When a flush service door is shut, something must keep it from being pushed through its opening. The job is small, but each of the 40 vehicles a year needs one.

Datum: the opening's lower corner on the hinge side; first across, then up.
- The opening is 335 x 154 mm, in a 3 mm painted steel hood.
- The door is 3 mm thick, flush with the hood, with a gap of 1.5 mm all round. It opens outward.
- The lock's tongue swings behind the hood's edge on the side away from the hinges. When shut, it lies between 73 and 91 mm up and reaches 347 mm across.
- A hand may push the door's free edge with 200 N.
- Nothing may show on the outside except through the gap.

Door and hood are equally thick and flush, so their back faces lie in one plane. A flat tab welded behind the hood and reaching into the opening is then a stop at exactly the right depth, with nothing to adjust.

The tab is 3 mm DC01, 37 x 40 mm, laser-cut, and painted with the hood. Of its width, 25 mm lie behind the hood for the weld. The other 12 mm reach into the opening, and after the gap 10.5 mm of them are left behind the door.

It sits on the free edge, where the stop force is smallest for a given push. It runs from 106 to 146 mm up, so the lock's tongue passes 15 mm below it.

A push of 200 N at the tab's tip bends it with 2.4 N m. Its section modulus is 40 x 3² / 6 = 60 mm³, so it sees 40 MPa and springs back.

The part in OpenSCAD (millimetres):

```openscad
// Door stop. Behind the hood, above the lock. x runs across, y up and z outward; the opening's lower corner on the hinge side is at (-192, 68), and the hood's outer face at z = 0.

$fn = 96;

SKIN = 3;
DOOR = [-192, 143, 68, 222];

module window(u0, u1, v0, v1, radius) {
    translate([u0, v0])
        offset(r = radius)
            translate([radius, radius])
                square([u1 - u0 - 2 * radius, v1 - v0 - 2 * radius]);
}

translate([0, 0, -2 * SKIN])
    linear_extrude(SKIN)
        window(DOOR[1] - 12, DOOR[1] + 25, DOOR[3] - 48, DOOR[3] - 8, 3);
```
